- Sits between two facing racks, one fixed and one thumb-driven, so that its carrier moves half as far as the thumb with twice the force.
- Racks: module 0.7, 20° flanks. From the pinion's axis their datum lines lie 3.78 mm away, tips 3.10 and roots 4.48. One is 7 mm wide; the other is two 3 mm strips with a 1 mm gap.
- Carrier: two rails, inner faces 3.8 mm and outer faces 5.55 mm each side of the middle. Each has a 3.2 mm bearing, entered through a 2.4 mm throat.
- Thumb travel 8 mm, carrier 4 mm.
- Worst load, with the carrier jammed: 50 N from each rack, 100 N on the bearings together.
- Room temperature, dry. 100,000 a year.

The racks set a small wheel: ten teeth of module 0.7. Ten plain teeth would be undercut, so they are shifted by 0.4, close to the (17 − 10)/17 = 0.41 that avoids it. The 4.25 mm tip radius clears the rack roots by 0.23 mm.

The wheel is 7.2 mm wide and covers both racks. The narrower pair bears on 6 mm. With a form factor near 0.3, 50/(6 × 0.7 × 0.3) gives about 40 MPa, which acetal carries for a rare overload. Root fillets of 0.21 mm ease the corner.

Stubs 3 mm across snap through the throats and run with 0.1 mm a side. Each takes 50 N about 1.1 mm from the wheel's face, some 21 MPa in bending.

It is injection moulded with the teeth along the pull. A hole of about 1.3 mm, tapered from both ends, thins the middle and releases its core pins.

The part in FreeCAD (millimetres):

```python
"""Ejector pinion."""

import math
import FreeCAD as App
import Part
from FreeCAD import Vector

PLAY = 0.1
RAIL_OUT = 5.6
GEAR_MODULE, GEAR_TEETH, GEAR_SHIFT, GEAR_TIP = 0.7, 10, 0.4, 4.25
GEAR_HALF = 3.6
STUB_R = 1.5
X = Vector(1, 0, 0)


def gear(module, count, angles, tip, shift, fillet, x):
    """Involute teeth of a wheel of count teeth, at the given angles, on its root circle, as a face at x."""
    pitch, pressure, backlash = module * count / 2, math.radians(20), 0.1 * module
    base, root = pitch * math.cos(pressure), pitch - (1.25 - shift) * module
    thickness = module * (math.pi / 2 + 2 * shift * math.tan(pressure)) - backlash

    def point(r, angle):
        return Vector(x, r * math.cos(angle), r * math.sin(angle))

    def half(r):
        """Half the angle that a tooth takes up at radius r."""
        roll = math.acos(min(base / r, 1))
        return thickness / (2 * pitch) + math.tan(pressure) - pressure - math.tan(roll) + roll

    # The root fillets touch the root circle and the radial foot of the flank
    lean = math.asin(fillet / (root + fillet))
    spread = half(base) + lean

    def flank(middle, side):
        """The edges of one side of a tooth, from the root circle to the tip."""
        def at(r):
            return point(r, middle + side * half(r))

        centre = point(root + fillet, middle + side * spread)
        low = point(root, middle + side * spread)
        high = at((root + fillet) * math.cos(lean))
        inward = (low + high) * 0.5 - centre
        inward.normalize()
        return [Part.Arc(low, centre + inward * fillet, high).toShape(),
                Part.LineSegment(high, at(base)).toShape(),
                Part.Arc(at(base), at((base + tip) / 2), at(tip)).toShape()]

    step = 2 * math.pi / count
    edges = []
    for angle in angles:
        middle = math.radians(angle)
        edges += flank(middle, -1)
        edges.append(Part.Arc(point(tip, middle - half(tip)), point(tip, middle),
                              point(tip, middle + half(tip))).toShape())
        edges += reversed(flank(middle, 1))
        edges.append(Part.Arc(point(root, middle + spread), point(root, middle + step / 2),
                              point(root, middle + step - spread)).toShape())
    return Part.Face(Part.Wire(edges))


teeth = gear(GEAR_MODULE, GEAR_TEETH, range(90, 450, 360 // GEAR_TEETH), GEAR_TIP, GEAR_SHIFT,
             0.3 * GEAR_MODULE, -GEAR_HALF)
pinion = teeth.extrude(X * (2 * GEAR_HALF))
stub = Part.makeCylinder(STUB_R, 2 * (RAIL_OUT - PLAY), Vector(-RAIL_OUT + PLAY, 0, 0), X)
pinion = pinion.fuse(stub).removeSplitter()
pinion = pinion.cut(Part.makeCone(0.7, 0.64, RAIL_OUT, Vector(-RAIL_OUT, 0, 0), X))
pinion = pinion.cut(Part.makeCone(0.64, 0.7, RAIL_OUT, Vector(0, 0, 0), X))

result = pinion
Part.show(result)
```
